This is the long bar of a monitor arm, between shoulder and elbow. Measure along it from the shoulder axis, which is vertical.

- At the shoulder it joins a mild steel sleeve, 31.75 mm across and 32 mm tall, centred on the axis.
- At 160 mm it meets the flat back of a steel fork, 33 mm wide and flat over 31 mm of height.
- Both joints are permanent and carry the full load.
- Overload is 120 N downward, 405 mm from the shoulder axis.
- A cable clip snaps into the underside at 86 mm. Its peg needs a hole 10 mm along the bar and 8 mm across, with 2 mm corners, a wall no thicker than 1.8 mm, and 11 mm of depth.
- The finished arm is painted, for indoor use. We need 40,000 a year.

The bar mainly resists bending, about 47 N m beside the sleeve. A square steel tube, 28.6 mm with a 1.5 mm wall, has a section modulus near 1,330 mm³, so it sees 35 MPa against the 235 MPa of S235. Its thin wall also suits the clip.

Stock tube needs only sawing, notching and one hole, and it welds to both neighbours. It is smaller than either of them: the sleeve stands out 1.7 mm above and below, and the fork's back 2.2 mm at each side. That gives the weld beads somewhere to lie.

The shoulder end is notched to the sleeve's radius. The notch's tips are cut square 8 mm from the axis, which leaves a small open land for the bead at the sides. The other end is cut square at 160 mm. The clip's hole goes through the lower wall only, so the top stays whole.

CAD program (FreeCAD, mm):

```python
"""Inner link."""

import FreeCAD as App
import Part
from FreeCAD import Vector

INCH = 25.4
SLEEVE_D = 1.25 * INCH
FORK_BACK = 25
TUBE = 1.125 * INCH
TUBE_R = 2.5
INNER_L = 185
INNER_CLIP = 86
TUBE_WALL, TUBE_START = 1.5, 8
SLOT_L = 10
SLOT_W = 8
SLOT_R = 2
length = INNER_L
clip = INNER_CLIP


def rounded_box(size, corner, axis, radius):
    box = Part.makeBox(size[0], size[1], size[2], corner)
    edges = [
        e for e in box.Edges
        if abs(e.tangentAt(e.FirstParameter).dot(axis)) > 0.99
    ]
    return box.makeFillet(radius, edges)


X = Vector(1, 0, 0)
Z = Vector(0, 0, 1)
tube_l = length - FORK_BACK - TUBE_START
inside = TUBE - 2 * TUBE_WALL

bore = rounded_box(
    (tube_l, inside, inside),
    Vector(TUBE_START, -inside / 2, -inside / 2),
    X,
    TUBE_R - TUBE_WALL,
)
sleeve = Part.makeCylinder(SLEEVE_D / 2, 2 * TUBE, Vector(0, 0, -TUBE))
slot = rounded_box(
    (SLOT_L, SLOT_W, TUBE),
    Vector(clip - SLOT_L / 2, -SLOT_W / 2, -TUBE),
    Z,
    SLOT_R,
)

tube = rounded_box(
    (tube_l, TUBE, TUBE),
    Vector(TUBE_START, -TUBE / 2, -TUBE / 2),
    X,
    TUBE_R,
)
tube = tube.cut(bore).cut(sleeve).cut(slot).removeSplitter()

result = tube
Part.show(result)
```
